Twenty-three balls of 5.5 mm on a 76 mm circle must be kept apart in a bearing whose rings are sprung oval, at up to 3,600 rpm, in grease, damp air and up to 70 °C. The inner ring reaches 73.04 mm across its long axis and the outer ring comes in to 78.94 mm across its short one, each ball runs ahead and falls behind by 0.34 mm in a turn, and from the balls' mid-plane 5 mm is free toward either side. The balls are in place before this part goes on, from the input side, and 1,500 are needed a year.

The balls are already in, so the cage is a crown that snaps on from one side. Pockets of 6.3 mm leave 0.4 mm each way, more than the 0.34 mm that a ball wanders. Each prong is slotted into two claws about 0.9 mm thick, and their 5.1 mm mouths spring over the 5.5 mm balls.

PA6 bends enough for that, but it swells. The cage is moulded 73.5 mm inside and 77.5 mm outside, 0.5 mm under the ball circle. It clears the inner ring when dry, and should grow to about 78.6 mm when hot and damp, still inside 78.94.

Round pockets with narrow mouths would be undercuts. The mould therefore makes open 5.1 mm slots that draw straight, with 1° of draft on the walls, and the pockets are opened out afterwards in a jig.

The model, in CadQuery:

```python
"""Wave cage."""

from math import radians, sqrt, tan
import cadquery as cq

CUP_BORE = 84
CAM_D = 68
WAVE_BALLS = 23
WAVE_CIRCLE = (CAM_D + CUP_BORE) / 2
CAGE_WALL, CAGE_BACK, CAGE_HEIGHT, CAGE_DRAFT = 2, 1.4, 7.1, 1  # it stays round and clears both oval rings
CAGE_SWELL = 0.5  # it is moulded so much under the ball circle, and grows to it with damp and heat
CAGE_CIRCLE = WAVE_CIRCLE - CAGE_SWELL
CAGE_POCKET = 6.3  # on the oval a ball runs ahead and falls behind by half the lift
CAGE_MOUTH, CLAW_SLOT, CLAW_ROOT = 5.1, 2.2, 1.8  # two claws snap over each ball
CAGE_MIDDLE = CAGE_BACK + CAGE_POCKET / 2


def round_the_cage(tool, steps):
    """The tool set across the cage's wall, once for each ball, so many ball steps on from it."""
    return (
        cq.Workplane("XY")
        .polarArray(WAVE_CIRCLE / 2, 360 * steps / WAVE_BALLS, 360, WAVE_BALLS)
        .eachpoint(lambda loc: tool.val().moved(loc))
    )


def wave_cage():
    """The cage with its back on z = 0. A slot splits each prong into two claws, which spring aside for the ball."""
    lean = CAGE_HEIGHT * tan(radians(CAGE_DRAFT))
    mouth, slot = CAGE_MOUTH / 2, CLAW_SLOT / 2
    lip_z = CAGE_MIDDLE + sqrt((CAGE_POCKET / 2) ** 2 - mouth ** 2)
    flare = mouth + (CAGE_HEIGHT - lip_z) / 2
    inside, outside = CAGE_CIRCLE - CAGE_WALL, CAGE_CIRCLE + CAGE_WALL
    ring = (
        cq.Workplane("XZ")
        .polyline([
            (inside / 2, 0),
            (outside / 2, 0),
            (outside / 2 - lean, CAGE_HEIGHT),
            (inside / 2 + lean, CAGE_HEIGHT),
        ])
        .close()
        .revolve(360, (0, 0, 0), (0, 1, 0))
    )
    ball_pocket = (
        cq.Workplane("YZ")
        .moveTo(-mouth, lip_z)
        .threePointArc((0, CAGE_MIDDLE - CAGE_POCKET / 2), (mouth, lip_z))
        .lineTo(flare, CAGE_HEIGHT)
        .lineTo(-flare, CAGE_HEIGHT)
        .close()
        .extrude(CAGE_WALL, both=True)
    )
    claw_slot = (
        cq.Workplane("YZ")
        .moveTo(-slot, CLAW_ROOT + slot)
        .threePointArc((0, CLAW_ROOT), (slot, CLAW_ROOT + slot))
        .lineTo(slot + lean, CAGE_HEIGHT)
        .lineTo(-slot - lean, CAGE_HEIGHT)
        .close()
        .extrude(CAGE_WALL, both=True)
    )
    return ring.cut(round_the_cage(ball_pocket, 0)).cut(round_the_cage(claw_slot, 0.5))


result = wave_cage()
```
